This part carries a router's spindle up and down. Datum: lead-screw axis, x forwards.

- **Guides:** 8 mm rods at (0, ±18); ball bushes 8 × 15 × 24.
- **Drive:** two brass nuts, flanges 22 × 3.5, 10.5 over flats, screw holes at ±8. One is fixed; one slides on a spring 13 across, 13 long.
- **Spindle:** axis at x = 43; can 42 across with a ring 45 across, 32 long. Cooling slots start 1.75 above the ring. It must come out upwards.
- **Room:** 79 high for 45 of travel; rear wall at x = −18, grooved where the rear ceiling screws pass. A 14 mm coupling hangs 2.5 below the ceiling.
- **Access from below:** ceiling screws at (±15.5, ±15.5). The rear pair passes complete, heads 5.5 across; the front pair needs only a 2.5 key.

Loads: 20 N at the bit, 57 below the ring; 150 N upwards at a stall. All in mm. 5,000 a year.

Travel leaves 34 mm of height, and I use 33. Only one bush fits on each rod, so the bit can nod slightly; that is the price of the travel.

So many seats in one piece suit moulding. The slide is ABS, 84 × 56 mm, cored from below under a 3.5 mm deck. The bush seats are bored to 14.92 mm afterwards.

The spindle's ring drops into a 45.1 mm bore and stands on a 2 mm lip. The cooling slots stay above the deck. A 2 mm slit on the right, seen from the front, is closed by one M4 bolt into a square nut. At 0.4 N·m it pulls 0.4 / (0.2 × 0.004) = 500 N. Two jaws at 0.2 friction hold about 200 N against the 150 N stall, less the force that closes the slit; this is to be tested.

The fixed nut screws to a 5 mm web, and the other slides in a keyed pocket. A 15.5 mm recess clears the coupling. Rear grooves and 3.5 mm front holes give access to the ceiling screws.

CAD program (CadQuery, mm):

```python
"""Slide. The origin lies on the Z screw, at the underside."""

import math
import cadquery as cq

Z_ROD_GAP = 36
BUSH_D, BUSH_L = 15, 24
PRESS = 0.08  # interference of the ball bushes in their seats, which have a shoulder and are sized to H7 after moulding
POCKET_PLAY = 0.3  # a side, in pockets for nuts and washers; half as much on the flats that key a nut
LEAD_IN = 0.5
M4_CLEAR = 4.5
WASHERS = {4: (9, 0.8), 5: (10, 1)}  # ISO 7089: outside, thickness
NUT_FLANGE = 22
NUT_FLATS = 10.5
NUT_HOLES = 16
NUT_SEAT, NUT_WEB, NUT_FLOAT = 10.5, 5, 2  # the barrel's bore, the wall between fixed nut and spring, the room under the sprung flange
NUT_PILOT = 2.3
NUT_ROOM = 18.8
SPRING_L = 13
SPRING_BORE = 13.6
NUT_SPAN = NUT_WEB + SPRING_L  # from flange to flange
COUPLING_ROOM = 15.5
Z_COUPLING_DEEP = 3.5
MOTOR_HOLES = 31
WALL, RIB, THIN_RIB = 3, 2.5, 2
DRAFT, CORE_DRAFT = 0.5, 1
POCKET_CORNER, ROOT_R = 1.4, 1
BUSH_RELIEF = 13.5
M3_SINK = 6.4
SLIDE_W, SLIDE_H, SLIDE_BACK, SLIDE_NOSE, SLIDE_CHAMFER = 56, 33, -13, 71, 15
SLIDE_DECK, SLIDE_BAY = 3.5, (5.8, 26)  # the top's thickness; the room between bush seats and clamp: from, to
SLIDE_PINS = ((-9.1, 24, 3.2), (-8, 9.6, 4.4))  # cored holes behind each bush seat: x, y, diameter
CLAMP_BORE, CLAMP_SLIT, CLAMP_LIP, CLAMP_LIP_H = 45.1, 2, 42.6, 2  # the spindle's flux ring stands on the lip
CLAMP_LAND, CLAMP_JAW_X = 11, 57.5  # the bore is relieved between lands of this width, but not behind the pinch bolt, up to this x
CLAMP_BOLT_Y = 26.5
CLAMP_HEAD_X = 55
CLAMP_NUT_X = 34
CLAMP_HOLE_L = 27  # the bolt's tip stays off the hole's floor even with the slit drawn shut
CLAMP_LUG_X, CLAMP_LUG_Y, CLAMP_LUG_H = 27, 32, 11.5
CLAMP_POCKETS, CLAMP_POCKET_DEEP = ((28.5, 38), (48, 62)), 4  # beside the lug, on both sides of the slit
SQUARE_NUT, SQUARE_NUT_H = 7, 2.2  # DIN 562 M4
DRIVER_HOLE = 3.5  # a 2.5 key's way through the slide to the front ceiling screws
Z_NUT_SINK = 6.5
Z_AXIS_AHEAD, SPINDLE_AHEAD = 29, 43
X = cq.Vector(1, 0, 0)
Z = cq.Vector(0, 0, 1)
BOTH = (-1, 1)


def slope(degrees):
    return math.tan(math.radians(degrees))


def drill(start, way, d, depth, lead_in=0):
    """A flat-bottomed hole, to be cut from the part."""
    start = cq.Vector(*start)
    hole = cq.Workplane(obj=cq.Solid.makeCylinder(d / 2, depth, start, way))
    if lead_in:
        hole = hole.union(cq.Workplane(obj=cq.Solid.makeCone(d / 2 + lead_in, d / 2, lead_in, start, way)))
    return hole


def core_pin(start, way, d, length, angle=CORE_DRAFT):
    """It widens from that diameter by its draft."""
    return cq.Workplane(obj=cq.Solid.makeCone(d / 2, d / 2 + length * slope(angle), length, cq.Vector(*start), way))


def patch(sketch, u0, u1, v0, v1, mode="a"):
    """A rectangle between those bounds, in that sketch."""
    return sketch.push([((u0 + u1) / 2, (v0 + v1) / 2)]).rect(abs(u1 - u0), abs(v1 - v0), mode=mode)


def pockets(plan, depth, angle=CORE_DRAFT):
    """What a core leaves hollow: the plan's faces sunk along Z, with draft, round corners and a round floor."""
    rooms = []
    for face in plan:
        mouth = face.fillet2D(POCKET_CORNER, face.Vertices()).outerWire()
        floor = mouth.offset2D(-depth * slope(angle))[0].translate(cq.Vector(0, 0, depth))
        room = cq.Workplane(obj=cq.Solid.makeLoft([mouth, floor], True))
        rooms.append(room.faces(">Z").edges().fillet(ROOT_R))
    return rooms


def nut_flange(z, widening=0):
    """The outline of the flange's pocket at that height"""
    r = NUT_FLANGE / 2 + POCKET_PLAY + widening
    y = (NUT_FLATS + POCKET_PLAY) / 2 + widening
    x = math.sqrt(r**2 - y**2)
    return (
        cq.Workplane("XY", origin=(0, 0, z))
        .moveTo(-x, -y)
        .lineTo(x, -y)
        .threePointArc((r, 0), (x, y))
        .lineTo(-x, y)
        .threePointArc((-r, 0), (-x, -y))
        .close()
    )


def flared_flange(z0, z1, widening):
    return cq.Workplane(obj=cq.Solid.makeLoft([nut_flange(z0).val(), nut_flange(z1, widening).val()]))


def fixed_nut_seat(sink):
    """The room for the fixed nut and its screws, through a web that lies that deep in its piece; in the nut's coordinates"""
    return (
        cq.Workplane("XY")
        .circle(NUT_SEAT / 2)
        .extrude(NUT_WEB + LEAD_IN)
        .pushPoints([(side * NUT_HOLES / 2, 0) for side in BOTH])
        .circle(NUT_PILOT / 2)
        .extrude(NUT_WEB + LEAD_IN)
        .union(flared_flange(0, -sink, sink * slope(CORE_DRAFT)))
    )


def sprung_nut_room(span, mouth):
    """The room for the spring, and the keyway for the flange that floats on it; in the fixed nut's coordinates"""
    seat, float_ = span - SPRING_L, span - NUT_FLOAT
    keyway = cq.Sketch().rect(NUT_ROOM, NUT_FLATS - 1).vertices().fillet(4).reset()
    return (
        cq.Workplane("XY", origin=(0, 0, seat))
        .placeSketch(keyway)
        .extrude(float_ - seat)
        .union(core_pin((0, 0, seat), Z, SPRING_BORE, mouth - seat, DRAFT))
        .union(nut_flange(float_).extrude(mouth - float_))
        .union(flared_flange(mouth - LEAD_IN, mouth, LEAD_IN))
    )


STANDOFFS = [(Z_AXIS_AHEAD + i * MOTOR_HOLES / 2, j * MOTOR_HOLES / 2) for i in BOTH for j in BOTH]
BUSH_TUBE = BUSH_D / 2 + THIN_RIB
SLIDE_BUSH_Z = (SLIDE_H - BUSH_L) / 2


def slide_outline(inset=0):
    half = SLIDE_W / 2 - inset
    outline = patch(cq.Sketch(), SLIDE_BACK + inset, SLIDE_NOSE - inset, -half, half)
    return outline.reset().vertices(">X").chamfer(SLIDE_CHAMFER - inset * (2 - math.sqrt(2))).reset()


def slide_pockets():
    """From below: the bays between bush seats, nuts and clamp, and the reliefs between the bore's lands"""
    column, side_wall = NUT_FLATS / 2 + RIB, SLIDE_W / 2 - WALL
    bays = cq.Sketch()
    for side in BOTH:
        bays = patch(bays, *SLIDE_BAY, side * column, side * side_wall)
    bays = patch(bays, NUT_FLANGE / 2 + RIB, SLIDE_BAY[1], -NUT_FLATS / 2, NUT_FLATS / 2)
    bays = (
        bays.push([cq.Location((0, side * Z_ROD_GAP / 2, 0), (0, 0, 1), 180) for side in BOTH])
        .circle(BUSH_TUBE + 0.3, mode="s")
        .push([(SPINDLE_AHEAD, 0)])
        .circle(CLAMP_BORE / 2 + RIB, mode="s")
        .reset()
    )
    reliefs = patch(slide_outline(WALL), SLIDE_BACK, SLIDE_BAY[1] + RIB, -SLIDE_W, SLIDE_W, "s")
    reliefs = (
        reliefs.push([(SPINDLE_AHEAD, 0)])
        .circle(CLAMP_LIP / 2 - WALL, mode="s")
        .rect(SLIDE_NOSE, CLAMP_LAND, mode="s")
        .rect(CLAMP_LAND, SLIDE_NOSE, mode="s")
        .push([cq.Location((SPINDLE_AHEAD, 0, 0), (0, 0, 1), -45) * cq.Location((SLIDE_W / 2, 0, 0))])
        .rect(SLIDE_W, RIB, mode="s")
    )
    reliefs = patch(reliefs, SLIDE_BACK, CLAMP_JAW_X, 0, SLIDE_W, "s").reset()
    return [room for plan in (bays, reliefs) for room in pockets(plan, SLIDE_H - SLIDE_DECK, DRAFT)]


def slide_side_pockets():
    """From the right, above and below the pinch bolt's lug"""
    plan, lug = cq.Sketch(), (CLAMP_LUG_H + 1) / 2
    for start, end in CLAMP_POCKETS:
        plan = patch(plan, start, end, RIB, SLIDE_H / 2 - lug)
        plan = patch(plan, start, end, SLIDE_H / 2 + lug, SLIDE_H - RIB)
    return [
        room.rotate((0, 0, 0), (1, 0, 0), 90).translate((0, SLIDE_W / 2, 0))
        for room in pockets(plan.reset(), CLAMP_POCKET_DEEP)
    ]


hollows = slide_pockets() + slide_side_pockets()
nuts = [fixed_nut_seat(Z_NUT_SINK), sprung_nut_room(NUT_SPAN, SLIDE_H - Z_NUT_SINK)]
deck = SLIDE_H - SLIDE_DECK

# the pinch bolt's lug
lug = (
    cq.Workplane("XY")
    .placeSketch(cq.Sketch().rect(CLAMP_HEAD_X - CLAMP_LUG_X + 1, CLAMP_LUG_H).vertices().fillet(ROOT_R).reset())
    .extrude(CLAMP_LUG_Y - SLIDE_W / 2 + 1, taper=CORE_DRAFT)
    .rotate((0, 0, 0), (1, 0, 0), -90)
    .translate(((CLAMP_LUG_X + CLAMP_HEAD_X) / 2, SLIDE_W / 2 - 1, SLIDE_H / 2))
)
slide = (
    cq.Workplane("XY")
    .placeSketch(slide_outline())
    .extrude(SLIDE_H, taper=DRAFT)
    .union(lug)
    .cut(drill((SPINDLE_AHEAD, 0, SLIDE_H), -Z, CLAMP_BORE, SLIDE_H - CLAMP_LIP_H, LEAD_IN))
    .cut(drill((SPINDLE_AHEAD, 0, 0), Z, CLAMP_LIP, CLAMP_LIP_H))
)
for side in BOTH:
    top = (0, side * Z_ROD_GAP / 2, SLIDE_H)
    slide = slide.cut(drill(top, -Z, BUSH_D - PRESS, SLIDE_H - SLIDE_BUSH_Z, LEAD_IN))
    slide = slide.cut(drill(top, -Z, BUSH_RELIEF, SLIDE_H))
    for x, y, d in SLIDE_PINS:
        slide = slide.cut(core_pin((x, side * y, deck), -Z, d, deck, DRAFT))
for nut in nuts:
    slide = slide.cut(nut.translate((0, 0, Z_NUT_SINK)))
slide = slide.cut(drill((0, 0, SLIDE_H), -Z, COUPLING_ROOM, Z_COUPLING_DEEP))
for x, y in STANDOFFS[:2]:  # the rear ceiling screws pass in grooves, the front ones are reached through holes
    slide = slide.cut(core_pin((x - Z_AXIS_AHEAD, y, 0), Z, M3_SINK, SLIDE_H))
for x, y in STANDOFFS[2:]:
    slide = slide.cut(core_pin((x - Z_AXIS_AHEAD, y, SLIDE_H), -Z, DRIVER_HOLE, SLIDE_H))

# slit, pinch bolt, the seat of its washer and the slot for its square nut
slit = cq.Workplane("XY").box(CLAMP_SLIT, SLIDE_W, SLIDE_H, centered=(True, False, False))
seat = (CLAMP_HEAD_X, CLAMP_BOLT_Y, SLIDE_H / 2)
nut_w, nut_h = SQUARE_NUT + POCKET_PLAY, SQUARE_NUT_H + POCKET_PLAY
nut_slot = cq.Workplane("XY").box(nut_h, SLIDE_CHAMFER, nut_w, centered=(False, False, True))
slide = (
    slide.cut(slit.translate((SPINDLE_AHEAD, 0, 0)))
    .cut(drill(seat, -X, M4_CLEAR, CLAMP_HOLE_L))
    .cut(drill(seat, X, WASHERS[4][0] + 2 * POCKET_PLAY, SLIDE_CHAMFER))
    .cut(nut_slot.translate((CLAMP_NUT_X - nut_h, CLAMP_BOLT_Y - nut_w / 2, SLIDE_H / 2)))
)
for room in hollows:
    slide = slide.cut(room)

result = slide
```
